- Covers the sides of a robot's moxa-burning head; 100 a year.
- Datum: tool axis; z = 0 on top of the bracket, x toward the burner's axis at x = 121.
- Bracket: 5 mm plate under z = 0, rounded 39 mm about the tool axis and 47 mm about the burner's. It carries the shell by M3 clearance holes at (66, ±38) and (148, ±31). Two notches at x = 128, 12 mm wide and open outward from y = ±34, let parts of the shell pass from below.
- Tool flange: 76 mm across, above z = 0.
- Burner: 68 mm across, but 98 mm from z = -67.2 down to z = -73, where a 108 mm collar turns; it warms to an estimated 65 °C.
- A pipe runs from burner to nose at z = -32, 24 mm across for x > 45 and up to 29 mm nearer the nose.
- Separate covers close the top from z = 36.2, and the belly for x < 61 below z = -9.
- The top's dome is fixed by screws along y at (128, ±47, 45).
- A hose clip, 37 x 8 mm, sits flat 45 mm from the tool axis at 246°, z = 28, on two 2.2 mm screws 31 mm apart; pull 2 N.

The shell carries only itself and a hose clip, but has ledges, lugs and a pad facing different ways. At 100 a year I print it in PA12 powder and paint it.

The skin is 2.5 mm thick. In plan it wraps the tool flange with a 44 mm radius and the burner with 52 mm, joined by tangents. That leaves 3.5 mm round the flange and 0.5 mm round the burner at its widest. The lower rim ends at z = -72.4, so the turning collar seats on the burner and not on the shell.

For x over 61 a sloped floor runs under the pipe to the round tower. For x under 61 the side stops at z = -9 for the belly cover.

Four ledges under the bracket take thread-forming screws in 2.3 mm holes. Two lugs rise into the dome for its screws. The clip's flat pad gives about 6.5 mm of nylon at each screw.

CAD program (OpenSCAD, mm):

```openscad
// Head shell.

$fn = 96;
eps = 0.01;

PILOT_HOLE = 2.3;  // for 2.9 thread-forming screws

TOWER_X = 121;
TOWER_R = 52;
NOSE_R = 44;
SKIN = 2.5;
HEAD_TOP = 36;
BELLY_TOP = -9;
BELLY_Z = -50;
BELLY_X = 61;
TOWER_Z = -73;
RIM_Z = TOWER_Z + 0.6;  // the turning collar seats on the burner, clear of this rim
BRACKET_T = 5;
SHELL_SCREWS = [[66, 38], [148, 31]];  // through the bracket into the shell
DOME_SCREW = [128, 47 - 2.2, 45];
CLIP_HOLES = [-15.5, 15.5];
CLIP_PILOT = 1.7;
BODY_FN = 360;

module both_sides() {
    children();
    mirror([0, 1, 0]) children();
}

// On the nose, with x pointing outwards
module at_hose_clip() {
    rotate([0, 0, 246]) translate([NOSE_R + 1, 0, 28]) children();
}

// The nose round the flange and the tower, joined by their tangents.
module head_plan(inset = 0) {
    hull() {
        circle(r = NOSE_R - inset, $fn = BODY_FN);
        translate([TOWER_X, 0]) circle(r = TOWER_R - inset, $fn = BODY_FN);
    }
}

// The shell's outside or inside: the plan, cut back on a slope to the round tower below.
module head_body(inset, bottom, top) {
    difference() {
        translate([0, 0, bottom])
            linear_extrude(height = top - bottom) head_plan(inset);
        difference() {
            rotate([90, 0, 0])
                linear_extrude(height = 2 * (TOWER_R + 1), center = true)
                    polygon([
                        [-60, TOWER_Z - 1],
                        [TOWER_X - 8, TOWER_Z - 1],
                        [TOWER_X - 8, BELLY_Z + 5 + inset],
                        [BELLY_X, BELLY_Z + inset],
                        [-60, BELLY_Z + inset]
                    ]);
            translate([TOWER_X, 0, 0])
                cylinder(r = TOWER_R - inset, h = 200, center = true, $fn = BODY_FN);
        }
    }
}

// Ledges under the bracket
module ledges() {
    both_sides()
        for (p = SHELL_SCREWS)
            translate([p[0] - 4.5, p[1] + 5.5 - 9.5, -BRACKET_T - 10])
                cube([9, 19, 10]);
}

module shell() {
    difference() {
        union() {
            head_body(0, RIM_Z, HEAD_TOP);
            at_hose_clip() translate([-7, -19, -5]) cube([7, 38, 10]);
        }
        difference() {
            head_body(SKIN, RIM_Z - eps, HEAD_TOP + eps);
            ledges();
        }
        translate([BELLY_X - 200, -100, BELLY_TOP - 100]) cube([200, 200, 100]);
    }
}

// Lugs rise into the dome
module dome_lugs() {
    both_sides() translate(DOME_SCREW) {
        translate([-4, -8, -16]) cube([8, 8, 20]);
        translate([-4, -eps, -16]) cube([8, 5.5 + eps, 6]);
    }
}

difference() {
    union() {
        shell();
        dome_lugs();
    }
    both_sides() {
        for (p = SHELL_SCREWS)
            translate([p[0], p[1], -BRACKET_T - 11])
                cylinder(d = PILOT_HOLE, h = BRACKET_T + 11);
        translate(DOME_SCREW + [0, eps, 0])
            rotate([90, 0, 0]) cylinder(d = PILOT_HOLE, h = 9 + eps);
    }
    at_hose_clip()
        for (y = CLIP_HOLES)
            translate([2, y, 0]) rotate([0, -90, 0]) cylinder(d = CLIP_PILOT, h = 12);
}
```
